A cloth flap closes a folded solar panel, and something inside it must keep it flat while a strap pulls on it with up to 60 N. Measured from the edge of the panel that it hangs on, the flap is 518 mm high from x = 10 to 128 mm, then tapers evenly to 136 mm high at its tip, x = 211.5; up to x = 40, where the lining is sewn in, it must stay soft to wrap round the pack. The other edges have sewn hems 10 mm wide, the cloths are 0.5 mm thick, the whole flap may be 5 mm thick, and it lies in the sun at up to 70 C; 20,000 are needed a year.

The strap's pull can run through the cloth, so this piece only has to resist bending. It is black ABS sheet, 2 mm thick, which keeps its shape at 70 C. With two cloths and a turned hem the flap comes to 3.5 mm.

The outline follows the flap but stays 12 mm inside it. That is 2 mm clear of the hems, so the needle meets only cloth. On the panel's side it starts at x = 52, again 12 mm from the seam, and the soft part is left free to wrap the pack.

The result is 147.5 mm long and 494 mm high, tapering to about 131 mm at the tip. All corners have a 5 mm radius so that they do not wear through the cloth. A steel-rule die cuts it in one stroke.

The model, in CadQuery:

```python
"""Flap stiffener."""

import cadquery as cq

LENGTH = 1650
CLOTH = 0.5
FOAM = 1.5
BOARD_T = 1.2
EVA = 0.55
FILM = 0.2
Z_BOARD = CLOTH + FOAM
Z_MELT = Z_BOARD + BOARD_T + EVA
COVER = Z_MELT + EVA + FILM
EDGE_R = COVER / 2 + CLOTH
PANEL_W = 346
NARROW_GAP, WIDE_GAP, SPINE_GAP = 15, 20, 40  # folded, their outer cloths span 10, 14.5 and 26
GAPS = (NARROW_GAP, WIDE_GAP, NARROW_GAP, SPINE_GAP)
PANEL_X = [EDGE_R + PANEL_W * (i + 0.5) + sum(GAPS[:i]) for i in range(4)]
FLAP_T = 3.5
SEAM_ROOM = 12
STIFFENER_T, STIFFENER_R = FLAP_T - 3 * CLOTH, 5
FLAP_X, FLAP_ROOT = PANEL_X[3] + PANEL_W / 2, 10
FLAP_L, FLAP_H, FLAP_SHOULDER, FLAP_TIP = LENGTH - FLAP_X - FLAP_T / 2, 518, 128, 136
FLAP_OUTLINE = [(FLAP_ROOT, -FLAP_H / 2), (FLAP_SHOULDER, -FLAP_H / 2), (FLAP_L, -FLAP_TIP / 2),
                (FLAP_L, FLAP_TIP / 2), (FLAP_SHOULDER, FLAP_H / 2), (FLAP_ROOT, FLAP_H / 2)]

# stops short of the seams round it, where the needle meets only cloth
spine = cq.Workplane("XY").box(SPINE_GAP + SEAM_ROOM, FLAP_H, STIFFENER_T, centered=(False, True, False))
result = (
    cq.Workplane("XY")
    .polyline(FLAP_OUTLINE)
    .close()
    .offset2D(-SEAM_ROOM, "intersection")
    .extrude(STIFFENER_T)
    .cut(spine)
    .edges("|Z")
    .fillet(STIFFENER_R)
)
```
